This part joins tyre and motor in the single driven wheel of a standing electric unicycle. Datum: the wheel's axis and middle plane.

- Tyre and tube 16 x 2.125: bead seat 305 mm, 34 mm between flanges. The bent Schrader valve needs an 8.5 mm hole, 6.5 mm off the middle plane. Its stem then starts at radius 140.5, runs 26 mm along the rim, leaning 21° out to the side, and is up to 8.6 mm thick.
- Motor rotor: a knurled steel ring, 256.29 mm outside and 26 mm long, centred on the middle plane. It must sit true, since the motor's air gap is 0.7 mm.
- Two motor covers: spigots of 256.92 mm reach from 19 mm to 14.3 mm off the middle plane, each with an O-ring at 16.9 mm. Nine M5 x 12 screws on a 267 mm circle pass through a 4 mm flange.

Loads are 1320 N of rider and machine, kerb strikes, and 69 N m that reverses constantly. Wet roads, -10 to 45 °C. We need 50,000 a year.

The hard requirement is one bore that centres rotor and both covers while the outside holds a tyre. I die-cast it in A380 and turn the bore.

Two rings, a 4 mm barrel and the tyre channel, are joined by a 4 mm web at the middle plane. The casting then opens to both sides, and the gap between the rings gives the valve its room.

The rotor seat is 256.2 mm, 0.09 mm under the knurled ring. At that radius 69 N m is only 540 N round the seat. But aluminium grows more than steel, and about 35 K of warming uses up the 0.09 mm. From 20 °C that is 55 °C, only 10 K above a 45 °C day, and the motor's heat goes past it: held by the press fit alone, the ring can slip and throw the rider. So I also bond it, with high-temperature retaining compound over the whole 26 mm of the seat. Seat and ring are degreased and wetted with activator first, since the compound cures slowly on aluminium and zinc plating. At 100 °C the rings pull on that bond with less than 3 MPa, and such compounds hold over 10 MPa. The grip is still to be tested hot. A shoulder with a 254 mm bore sets the ring's position along the axis. The cover seats are 257 mm, which leaves 0.04 mm all round the spigots.

Nine bosses on the barrel take the screws from both sides. Each M5 x 12 reaches 8 mm past the flange, so I tap 10.5 mm. The holes are cored first, which saves drilling through thick metal. The valve hole is a slot 8.5 mm wide and 20 mm long, running from the valve's place toward the stem's tip, straight round the rim at 6.5 mm off the middle plane. It clears the web's face by 0.25 mm and cuts only into the radius at its root. With a round hole the tube can't be fitted: the gap behind it is only about 13 mm deep, so the 26 mm stem meets the barrel before its bend is through, even with the cap off. Through the slot the stem goes in tip first, tilted by about 35°, and swings level once its bend is through. The cap must be off, since it is 8.6 mm thick; the bare Schrader thread is 7.7 mm. The slot doesn't lean out 21° with the stem: it would then reach 14.9 mm off the middle plane and cut the bead seat, which starts at 12.2 mm. So the soft tube is twisted by that angle while the stem goes in. Rim tape is then stuck under the tube, over the 11.5 mm of slot that stay open.

The part in CadQuery (millimetres):

```python
"""Rim."""

import math
import cadquery as cq

BEAD_R, BEAD_HALF, FLANGE_R, WELL_R = 152.5, 17, 160, 149.5  # ETRTO 305
RIM_BORE, RIM_HALF, BARREL_R, RIM_DRILL, RIM_TAP = 257, 19, 132.5, 13, 10.5
COVER_SCREW_R = 133.5
COVER_SCREW_COUNT = 9
VALVE_ANGLE = 180
VALVE_Z = 6.5
VALVE_HOLE = 8.5
VALVE_SLOT = 20  # the hole's length round the rim, so that the bent stem can be tilted in
ROTOR_HALF = 13
ROTOR_SEAT = 256.2  # the ring is pressed in and bonded with retaining compound, since warmth frees the press fit
RIM_STOP = (254, -14.1)  # bore and back of the shoulder that the rotor ring is pressed against


def outline(plane, corners, conics=False):
    """A closed wire through corners (x, y) or (x, y, radius), of which the first is sharp."""
    wire = plane.moveTo(*corners[0][:2])
    for before, corner, after in zip(corners, corners[1:], corners[2:] + corners[:1]):
        if len(corner) < 3:
            wire = wire.lineTo(*corner)
            continue
        p = cq.Vector(*corner[:2])
        a, b = (cq.Vector(*before[:2]) - p).normalized(), (cq.Vector(*after[:2]) - p).normalized()
        back = corner[2] / math.tan(a.getAngle(b) / 2)
        start, end = p + a * back, p + b * back
        wire = wire.lineTo(start.x, start.y)
        if conics:
            wire = wire.bezier([(start.x, start.y), (p.x, p.y), (end.x, end.y)])
        else:
            wire = wire.tangentArcPoint((end.x, end.y), relative=False)
    return wire.close()


def both_ends(half):
    """A revolved section given for z > 0, with its mirror image."""
    return half + [(c[0], -c[1], *c[2:]) for c in half[::-1]]


def peg(*points):
    """A round hole at the first cover screw and its mirror image, from a section of (r, z) points."""
    return (
        cq.Workplane("XZ", origin=(COVER_SCREW_R, 0, 0))
        .polyline(points)
        .close()
        .revolve(360, (0, 0), (0, 1))
        .mirror("XY", union=True)
    )


def swung(shape, k):
    """Turned to the cover screw k."""
    return shape.rotate((0, 0, 0), (0, 0, 1), 360 * k / COVER_SCREW_COUNT)


def rim_bore():
    """The turned bore, (r, z): a seat for each cover, and between them the rotor ring's shoulder and seat."""
    cover, seat, stop, back = RIM_BORE / 2, ROTOR_SEAT / 2, RIM_STOP[0] / 2, RIM_STOP[1]
    return [
        (cover + 0.5, -RIM_HALF), (cover, 1 - RIM_HALF), (cover, back), (stop, back),
        (stop, -ROTOR_HALF), (seat, -ROTOR_HALF), (seat, ROTOR_HALF), (cover, ROTOR_HALF + 1),
        (cover, RIM_HALF - 1), (cover + 0.5, RIM_HALF),
    ]


def screw_boss():
    """The boss at the first cover screw, drafted from the middle to both ends."""
    levels = []
    for d, z in ((0, -RIM_HALF), (0.7, 0), (0, RIM_HALF)):
        corners = [
            (BARREL_R - 2, -6 - d),
            (COVER_SCREW_R + 5 + d, -4.7 - d, 4.2 + d),
            (COVER_SCREW_R + 5 + d, 4.7 + d, 4.2 + d),
            (BARREL_R - 2, 6 + d),
        ]
        levels.append(outline(cq.Workplane("XY", origin=(0, 0, z)), corners).val())
    return cq.Workplane(obj=cq.Solid.makeLoft(levels, True))


flange = BEAD_HALF + 3
section = rim_bore() + both_ends([
    (BARREL_R, RIM_HALF), (BARREL_R + 0.7, 2, 1.5), (WELL_R - 3.3, 2, 1.5), (WELL_R - 2.8, 12.4, 2),
    (BEAD_R - 2.8, 15, 1.5), (BEAD_R - 2.5, flange, 2), (FLANGE_R, flange, 0.6),
    (FLANGE_R, BEAD_HALF + 0.25, 1.2), (BEAD_R, BEAD_HALF, 0.05), (BEAD_R, 12.2, 1), (WELL_R, 10.9, 0.3),
])
rim = outline(cq.Workplane("XZ"), section, conics=True).revolve(360, (0, 0), (0, 1))

boss = screw_boss()
for k in range(COVER_SCREW_COUNT):  # screw bosses
    rim = rim.union(swung(boss, k))

core = peg((0, 3.4), (3.45 / 2, 3.4), (4.1 / 2, RIM_HALF + 1), (0, RIM_HALF + 1))  # cored for the tap drill
thread = peg(
    (0, RIM_HALF - RIM_DRILL - 0.3 * 4.2),
    (4.2 / 2, RIM_HALF - RIM_DRILL),
    (4.2 / 2, RIM_HALF - RIM_TAP),
    (5 / 2, RIM_HALF - RIM_TAP),
    (5 / 2, RIM_HALF),
    (0, RIM_HALF),
)
for k in range(COVER_SCREW_COUNT):
    rim = rim.cut(swung(core, k)).cut(swung(thread, k))

valve = (
    cq.Workplane("YZ", origin=(WELL_R - 1, (VALVE_HOLE - VALVE_SLOT) / 2, VALVE_Z))  # from the valve's place toward the stem's tip
    .slot2D(VALVE_SLOT, VALVE_HOLE)
    .extrude(4.5, both=True)
    .rotate((0, 0, 0), (0, 0, 1), VALVE_ANGLE)
)
rim = rim.cut(valve)

result = rim
```
